This plate holds the feet of a six-legged motion platform in place on a concrete floor. Measure from its centre. On each of three radii, 120° apart, stands a leg mount. Its M8 screws lie at 619.9/±77.6, 589.9/±25.6 and 562.8/±66.7 mm (outward/across), and its two 6 mm dowels at 620.8/±47.1.

Along each side between two mounts runs a stiffening bar, 404.3 mm from the centre, with five M5 screws at 215 mm pitch. Both kinds of screw come from below, yet the plate must lie flat on the floor.

Each mount carries two legs, and each leg can push or pull 8.1 kN, at a slant that changes as the top moves. Anchors are M10. The plate needs a point for an M5 earth screw, and must fit a floor space of 1.6 × 1.4 m. It is carried in by hand. We need 60 a year.

The floor supports the plate, so it mainly has to locate the mounts and spread their pull. A 9.53 mm sheet of 5052-H32 does that, laser-cut and powder coated, with no welded frame.

Three lobes, 430 mm wide, reach 720 mm from the centre and make the plate 1,407 × 1,239 mm. Each has eleven 11 mm anchor holes around its mount. Even if two legs pulled straight up, they would lift with 2 × 8.1 = 16.2 kN, or 1.5 kN an anchor if they share evenly.

Three windows save weight. They leave spokes 176 mm wide and side bands of 130 mm, on which the bars stand. Their corners have an 80 mm radius.

The screw holes are countersunk from below. An M8 head needs a cone 4.5 mm deep, about half the sheet, and then sits flush. The dowel holes are 0.02 mm under size, so the dowels stay in the plate. A laser can't hold that, so they are drilled, and reamed to 5.98 mm after coating. One tapped M5 hole, masked from the powder, takes the earth lead.

The model, in build123d:

```python
"""Base plate."""

import math
from build123d import *

def sin(degrees):
    return math.sin(math.radians(degrees))


def cos(degrees):
    return math.cos(math.radians(degrees))


DOWEL_GRIP = 0.02
CLEAR = {2: 2.4, 3: 3.4, 4: 4.5, 5: 5.5, 6: 6.6, 8: 9, 10: 10.5}
SUNK_HEAD = 2.24  # ISO 10642 head, in diameters
CORNERS = (210, 330, 90)  # directions of the three mounts, in degrees
LOW_R = 538
LOW_HALF = 81
SEAT_SLOPE = 35  # of the two leg seats on each mount, each sloping along a side of the plate
YOKE_H = 50  # from a seat, square to it, to the centre of its leg's lower joint
BASE_T, BASE_SIDE = 9.53, 450
LOBE_END, LOBE_HALF, LOBE_RADIUS, NOTCH_RADIUS = 720, 215, 75, 60
SPOKE_HALF, WINDOW_SIDE, WINDOW_END, WINDOW_RADIUS = 88, 320, 427, 80
ANCHOR_D = 11
ANCHORS = [(696, 0)] + [(r, s * t) for r, t in ((696, 95), (677, 161), (617, 192), (563, 176), (489, 97)) for s in (1, -1)]
MOUNT_SCREW = 8
WEDGE_SCREWS = ((-44, 38), (-44, -22), (0, 0))  # along and across each leg's half of a mount, from its seat's centre
WEDGE_DOWEL = (-60, 12)
DOWEL = (6, 16)
BOND = 5
BASE_BOND = (0, 650)
RAIL_IN = 399.5
RAIL_SCREWS = 5
RAIL_PITCH = 215
RAIL_SCREW = 5


def at_corner(angle, out, across, z=0):
    return Vector(out, across, z).rotate(Axis.Z, angle)


FLIP = Rot(180, 0, 0)
RAIL_HOLES = [(k - (RAIL_SCREWS - 1) / 2) * RAIL_PITCH for k in range(RAIL_SCREWS)]
WEDGES = [Pos(0, s * LOW_HALF) * Rot(0, 0, s * 150) * Pos(-YOKE_H * sin(SEAT_SLOPE), 0) for s in (1, -1)]


def on_wedges(spots):
    return [tuple((wedge * Pos(along, -s * across)).position)[:2] for wedge, s in zip(WEDGES, (1, -1)) for along, across in spots]


MOUNT_HOLES, MOUNT_DOWELS = on_wedges(WEDGE_SCREWS), on_wedges([WEDGE_DOWEL])
LOW_MOUNTS = [Rot(0, 0, corner) * Pos(LOW_R, 0, BASE_T) for corner in CORNERS]
RAILS = [Rot(0, 0, corner + 150) * Pos(0, -RAIL_IN, BASE_T) * Rot(90, 0, 0) for corner in CORNERS]


def base_outline():
    """Corners (x, y, radius) of the base plate."""
    notch = (BASE_SIDE - LOBE_HALF * sin(60)) / cos(60)
    lobe = ((notch, -LOBE_HALF, NOTCH_RADIUS), (LOBE_END, -LOBE_HALF, LOBE_RADIUS), (LOBE_END, LOBE_HALF, LOBE_RADIUS), (notch, LOBE_HALF, NOTCH_RADIUS))
    return [(*tuple(at_corner(corner, r, t))[:2], radius) for corner in CORNERS for r, t, radius in lobe]


def window_outline(corner):
    """Corners (x, y, radius) of the five-sided window between two spokes."""
    widest = (WINDOW_SIDE * cos(60) + SPOKE_HALF * sin(60), WINDOW_SIDE * sin(60) - SPOKE_HALF * cos(60))
    end = (WINDOW_END, (WINDOW_SIDE - WINDOW_END * cos(60)) / sin(60))
    points = ((SPOKE_HALF / sin(60), 0), (widest[0], -widest[1]), (end[0], -end[1]), end, widest)
    return [(*tuple(at_corner(corner, r, t))[:2], WINDOW_RADIUS) for r, t in points]


def rounded(corners):
    with BuildSketch() as sketch:
        Polygon(*[corner[:2] for corner in corners], align=None)
        for x, y, radius in [corner for corner in corners if len(corner) == 3]:
            fillet(sketch.vertices().sort_by_distance((x, y, 0))[0], radius)
    return sketch.sketch


def spots(places, points):
    return [tuple((place * Pos(*point)).position)[:2] for place in places for point in points]


ANCHOR_SPOTS = spots([Rot(0, 0, corner) for corner in CORNERS], ANCHORS)
MOUNT_SPOTS, DOWEL_SPOTS = spots(LOW_MOUNTS, MOUNT_HOLES), spots(LOW_MOUNTS, MOUNT_DOWELS)
RAIL_SPOTS = spots(RAILS, [(x, 0, BASE_T / 2) for x in RAIL_HOLES])

with BuildPart() as plate:
    extrude(rounded(base_outline()), BASE_T)
    for corner in CORNERS:
        extrude(rounded(window_outline(corner)), BASE_T, mode=Mode.SUBTRACT)
    with Locations(*ANCHOR_SPOTS):
        Hole(ANCHOR_D / 2)
    with Locations(*DOWEL_SPOTS):
        Hole((DOWEL[0] - DOWEL_GRIP) / 2)
    with Locations(BASE_BOND):
        Hole(BOND / 2)
    for size, points in ((MOUNT_SCREW, MOUNT_SPOTS), (RAIL_SCREW, RAIL_SPOTS)):
        with Locations(*[Pos(*point) * FLIP for point in points]):
            CounterSinkHole(CLEAR[size] / 2, SUNK_HEAD * size / 2, BASE_T + 1, 90)

result = plate.part
```
